Two of these straight round legs carry a 14.5 kg drone, so 200 are needed a year. Measured along the leg from the skid's axis, the lower socket has its floor at 12 mm and a 3 mm cross pin at 28 mm, and the upper clamp opens at 538 mm with its floor at 577 mm; both are bored 28.725 mm and close on the leg with screws. The leg leans 14.5° from upright and has to act as a spring when a hard landing pushes 1,070 N straight up at the skid, without taking a bend.

Bending at the upper clamp decides this part. There the landing force has a lever of 538 x sin 14.5° = 135 mm, which makes 144 N m.

Drawn tube of 28.575 x 0.9 mm has a section modulus of 525 mm³. It sees 274 MPa in bending and 13 MPa from the push along it, about 290 MPa together. 6061-T6 would yield at about 275 MPa. 7075-T6 yields near 500 MPa, so it springs back, and the thin wall keeps the leg light and supple.

The rest is a saw cut at 565 mm, floor to floor, and one 3 mm hole through both walls, 16 mm from the lower end. The hole is drilled in a jig. It lies where the landing moment is only about 7.5 N m, so it doesn't weaken the leg where it works. The upper end has no hole at all, since the clamp's friction holds it. Anodising protects the alloy outdoors.

CAD program (CadQuery, mm):

```python
"""Leg tube. Z runs up along the leg from the tube's lower end, which lies 12 mm from the skid's axis."""

import cadquery as cq

TUBE_D = 28.575
TUBE_WALL = 0.9
CROSS_PIN = (3, 32)
LEG_L = 565
TEE_FLOOR = 12
TEE_PIN = 28


def straight_tube(d, length):
    return cq.Workplane("XY").circle(d / 2).circle(d / 2 - TUBE_WALL).extrude(length)


pin_hole = (
    cq.Workplane("YZ", origin=(0, 0, TEE_PIN - TEE_FLOOR))
    .circle(CROSS_PIN[0] / 2)
    .extrude(TUBE_D, both=True)
)

result = straight_tube(TUBE_D, LEG_L).cut(pin_hole)
```
